This part joins the driven pulley of an ankle exoskeleton to the footplate and measures the torque between them. Positions are fore-and-aft and vertical from the ankle axis.

- Pulley: a flat mounting face with four M3 x 30 screws at (±22.5, −5.5) and (±20.5, −13). They stand 6.5 mm out of that face.
- Axle: an M5 lock nut and a 10 mm washer on the axis; the thread reaches 7 mm past the pulley's face. A push-in cap with a 13.1 mm skirt covers them.
- Footplate: a flat tab 12 mm from the pulley's face, held by three M5 screws at 17 mm pitch, 37 mm below the axis.
- A wiring cover is held by two M2 screws at (±12.8, −6).
- Two strain gauges, 6 x 9 mm, need flat places with equal and opposite strain.
- Torque: 30 N m peak about the axis, reversing lightly.
- 60 a year.

All 30 N m must pass one place where it can be read, so the part narrows to a neck between the pulley's screws and the footplate's. The neck is 15 mm wide and 10 thick, with a 6.5 mm slot. Its second moment is 10 × (15³ − 6.5³) / 12 = 2,584 mm⁴, which gives 87 MPa at the narrow sides, where the gauges sit. That is a good signal in 7075-T6 and far below yield. The slot takes out metal near the middle, which costs only 8% of a solid neck's bending stiffness.

Above the neck, a ring with a 13 mm bore surrounds the nut and grips the cap. Two wings carry the M3 threads. Below, an 8 mm deep bar carries three bosses, 2 mm proud, so the tab bears only at its screws. R4 blends ease the neck's ends.

It is milled from plate: every hole and wall comes from the bosses' side, and then the back is faced off.

The model, in FreeCAD:

```python
"""Torque transducer. Its origin is on the ankle axis, and the pulley's mounting face lies at x = -14.5; the footplate is toward -x, and z is up."""

import math
import FreeCAD as App
import Part
from FreeCAD import Vector

LUG_HOLES = [(22.5, -5.5), (20.5, -13)]
LUG_IN = -14.5
CELL_T = 10  # the torque transducer
CELL_X = LUG_IN - CELL_T
RING_OUT, RING_IN, WING_R = 18, 13, 4.5
NECK_W, NECK_SLOT, NECK_SLOT_Z = 15, 6.5, (-30, -10)
BOSS_Z, BOSS_PITCH, BOSS_D, BOSS_H, BOSS_BEVEL = -37, 17, 10, 2, 0.7
BOSSES = [(k * BOSS_PITCH, BOSS_Z) for k in (-1, 0, 1)]
COVER_SCREWS = [(-12.8, -6), (12.8, -6)]
WING_Z, BAR_H, CELL_FILLET, NECK_FILLET = (-12, -2.5), 8, 2.5, 4
TAB_X = CELL_X - BOSS_H


def side(y, z):
    """A point on the transducer's outer face, across the ankle axis."""
    return Vector(CELL_X, y, z)


def both(points):
    """The points and their mirror images in the first coordinate, as one outline."""
    return [*points, *[(-u, *rest) for u, *rest in reversed(points)]]


def rod(d, start, end):
    run = Vector(*end) - Vector(*start)
    return Part.makeCylinder(d / 2, run.Length, Vector(*start), run)


def cone(d0, d1, start, end):
    run = Vector(*end) - Vector(*start)
    return Part.makeCone(d0 / 2, d1 / 2, run.Length, Vector(*start), run)


def arc(centre, r, start, end):
    """Three points of the shorter arc from start to end."""
    bulge = (start - centre) + (end - centre)
    return start, centre + bulge * (r / bulge.Length), end


def blend(centre, r, fillet_r, z, up, way):
    """Three points of the fillet from a level line at z to a circle.

    The fillet is above the line if up is 1 and below it if up is -1; way is its side of the circle in y.
    """
    fillet_z = z + up * fillet_r
    fillet_y = centre.y + way * math.sqrt((r + fillet_r) ** 2 - (fillet_z - centre.z) ** 2)
    middle = side(fillet_y, fillet_z)
    return arc(middle, fillet_r, side(fillet_y, z), centre + (middle - centre) * (r / (r + fillet_r)))


def transducer_outline():
    top, low = BOSS_Z + BAR_H / 2, BOSS_Z - BAR_H / 2
    upper, lower = [side(y, z) for y, z in LUG_HOLES]
    boss, mid_boss = side(BOSS_PITCH, BOSS_Z), side(0, BOSS_Z)

    ring = blend(side(0, 0), RING_OUT / 2, CELL_FILLET, WING_Z[1], 1, 1)
    wing_top = blend(upper, WING_R, CELL_FILLET, WING_Z[1], 1, -1)
    wing_low = blend(lower, WING_R, CELL_FILLET, WING_Z[0], -1, -1)
    boss_top = blend(boss, BOSS_D / 2, NECK_FILLET, top, 1, -1)
    boss_low = blend(boss, BOSS_D / 2, NECK_FILLET, low, -1, -1)
    mid_low = blend(mid_boss, BOSS_D / 2, NECK_FILLET, low, -1, 1)

    # the wing's outer flank, tangent to both of its round ends
    out = Vector(0, upper.z - lower.z, lower.y - upper.y)
    out = out * (WING_R / out.Length)

    # the neck's corners at the wing and at the bar
    neck_y = NECK_W / 2
    fillet_y = neck_y + NECK_FILLET
    neck_top = arc(side(fillet_y, WING_Z[0] - NECK_FILLET), NECK_FILLET,
                   side(fillet_y, WING_Z[0]), side(neck_y, WING_Z[0] - NECK_FILLET))
    neck_low = arc(side(fillet_y, top + NECK_FILLET), NECK_FILLET,
                   side(neck_y, top + NECK_FILLET), side(fillet_y, top))

    arcs = [
        ring,
        wing_top,
        arc(upper, WING_R, wing_top[2], upper + out),
        arc(lower, WING_R, lower + out, wing_low[2]),
        wing_low,
        neck_top,
        neck_low,
        boss_top,
        (boss_top[2], side(BOSS_PITCH + BOSS_D / 2, BOSS_Z), boss_low[2]),
        boss_low,
        mid_low,
    ]
    lines = [
        (ring[0], wing_top[0]),
        (upper + out, lower + out),
        (wing_low[0], neck_top[0]),
        (neck_top[2], neck_low[0]),
        (neck_low[2], boss_top[0]),
        (boss_low[0], mid_low[0]),
    ]
    half = [Part.Arc(*points).toShape() for points in arcs]
    half += [Part.LineSegment(*points).toShape() for points in lines]
    mirrored = [e.mirror(Vector(0, 0, 0), Vector(0, 1, 0)) for e in half]

    # the ring and the middle boss cross the middle plane
    ring_end, boss_end = ring[2], mid_low[2]
    middle = [
        Part.Arc(side(-ring_end.y, ring_end.z), side(0, RING_OUT / 2), ring_end).toShape(),
        Part.Arc(side(-boss_end.y, boss_end.z), side(0, BOSS_Z - BOSS_D / 2), boss_end).toShape(),
    ]
    edges = Part.sortEdges(half + mirrored + middle)[0]
    return Part.Face(Part.Wire(edges))


def neck_slot():
    r = NECK_SLOT / 2
    low, top = NECK_SLOT_Z[0] + r, NECK_SLOT_Z[1] - r
    wire = Part.Wire([
        Part.LineSegment(side(r, low), side(r, top)).toShape(),
        Part.Arc(side(r, top), side(0, NECK_SLOT_Z[1]), side(-r, top)).toShape(),
        Part.LineSegment(side(-r, top), side(-r, low)).toShape(),
        Part.Arc(side(-r, low), side(0, NECK_SLOT_Z[0]), side(r, low)).toShape(),
    ])
    return Part.Face(wire).extrude(Vector(CELL_T, 0, 0))


cell = transducer_outline().extrude(Vector(CELL_T, 0, 0))
for y, z in BOSSES:
    bevel = cone(BOSS_D - 2 * BOSS_BEVEL, BOSS_D, (TAB_X, y, z), (TAB_X + BOSS_BEVEL, y, z))
    boss = rod(BOSS_D, (TAB_X + BOSS_BEVEL, y, z), (CELL_X, y, z))
    cell = cell.fuse(boss.fuse(bevel))
    cell = cell.cut(rod(5, (TAB_X, y, z), (LUG_IN, y, z)))

cell = cell.cut(rod(RING_IN, (CELL_X, 0, 0), (LUG_IN, 0, 0)))
cell = cell.cut(neck_slot())
for y, z in both(LUG_HOLES):
    cell = cell.cut(rod(3, (CELL_X, y, z), (LUG_IN, y, z)))
for y, z in COVER_SCREWS:
    cell = cell.cut(rod(2, (CELL_X, y, z), (LUG_IN, y, z)))

result = cell
Part.show(result)
```
